An outer-rotor drone motor needs a cap that joins its magnet ring, shaft and propeller. Heights are from the motor's mounting face. The steel ring is 68 mm outside and 65 mm inside, with its top at 27 mm and its magnets ending at 20.5. The 5.02 mm shaft comes in from above and has a head 7 mm across and 1.5 high, which must lie below the propeller's seat. That seat is at 38 mm, for a 24 mm hub with two M3 screws 12 mm apart. A spacer on the upper bearing meets the cap at 30 mm. Below it stand a fixed boss, 17 mm across and 28.5 high, and windings out to 57 mm diameter and up to 22 mm. The cap passes 31 N of thrust and 0.7 N m at up to 6,000 rpm, and the windings need air. We make 960 a year.

Everything here must run true about one axis, so the cap is turned from 6061-T6, and the vents and screw holes are then milled.

The spigot in the ring has two bands. The upper 2.5 mm is 65.06 mm across and is pressed in, which centres the ring. The 3 mm below is 64.9 mm and leaves room for adhesive. A 68 mm flange stops on the ring's top.

From there a cone rises to the 24 mm seat. The shaft's bore is 5.0 mm, for 0.02 of interference over 6.4 mm of length. A counterbore 7.6 mm across and 1.6 deep sinks the shaft's head 0.1 below the seat. The two M3 threads run right through the 8 mm of metal between seat and ceiling.

Six openings between radius 15 and 29 let air through to the windings. The spokes between them are 6 mm wide, and thicken from about 2.5 mm to almost 6 at their inner ends, where the ring's torque passes into the seat.

The part in CadQuery (millimetres):

```python
"""Bell cap."""

import cadquery as cq

LEAD_IN = 0.5  # chamfer at the mouth of a bore or the end of a spigot
BOND = 0.1  # play of a bonded seat, on the diameter
PRESS = 0.02  # interference of a press fit
SPOKES = 6
BOSS_TOP = 28.5
BEARING_BORE = 5
SPACER_H = 1.5
BELL_D = 68
BELL_BORE = 65
BELL_TOP = 27
CAP_SPIGOT, CAP_PRESSED = 5.5, 2.5  # the ring is pressed on the upper band and bonded on the lower
CAP_ROOM_D, CAP_CEILING_D, CAP_CONE_Z, SEAT_D, SEAT_Z = 62, 46, 37, 24, 38
CAP_CEILING = BOSS_TOP + SPACER_H
CAP_VENT_IN, CAP_VENT_OUT, CAP_SPOKE_W, CAP_VENT_CORNER = 15, 29, 6, 2.5
SHAFT_HEAD_H = 1.5
HEAD_ROOM_D = 7.6
PROP_SCREWS = 12


def half_section(*points):
    """The sketch of a turned piece, from (radius, z) points."""
    return cq.Workplane("XZ").polyline(points).close()


def cap_vents():
    spokes = (
        cq.Workplane("XY")
        .polarArray(CAP_VENT_OUT, 0, 360, SPOKES)
        .rect(2 * CAP_VENT_IN, CAP_SPOKE_W)
        .extrude(SEAT_Z)
    )
    return (
        cq.Workplane("XY")
        .circle(CAP_VENT_OUT)
        .circle(CAP_VENT_IN)
        .extrude(SEAT_Z)
        .cut(spokes)
        .edges("|Z")
        .fillet(CAP_VENT_CORNER)
    )


PROP_HOLES = [(0, -PROP_SCREWS / 2), (0, PROP_SCREWS / 2)]
CAP_SPIGOT_D = BELL_BORE + 3 * PRESS
SHAFT_HEAD_Z = SEAT_Z - SHAFT_HEAD_H - 0.1

spigot, pilot, low, step = CAP_SPIGOT_D / 2, (BELL_BORE - BOND) / 2, BELL_TOP - CAP_SPIGOT, BELL_TOP - CAP_PRESSED
cap = (
    half_section(
        (0, CAP_CEILING), (CAP_CEILING_D / 2, CAP_CEILING), (CAP_ROOM_D / 2, BELL_TOP - 0.5), (CAP_ROOM_D / 2, low), (pilot - LEAD_IN, low), (pilot, low + LEAD_IN),
        (pilot, step - 0.3), (spigot, step), (spigot, BELL_TOP), (BELL_D / 2, BELL_TOP), (BELL_D / 2, BELL_TOP + 1), (SEAT_D / 2, CAP_CONE_Z), (SEAT_D / 2, SEAT_Z), (0, SEAT_Z))
    .revolve(360, (0, 0), (0, 1))
    .cut(cap_vents())
    .faces(">Z")
    .workplane(origin=(0, 0, SEAT_Z))
    .cboreHole(BEARING_BORE, HEAD_ROOM_D, SEAT_Z - SHAFT_HEAD_Z)
    .pushPoints(PROP_HOLES)
    .hole(3)  # M3
)

result = cap
```
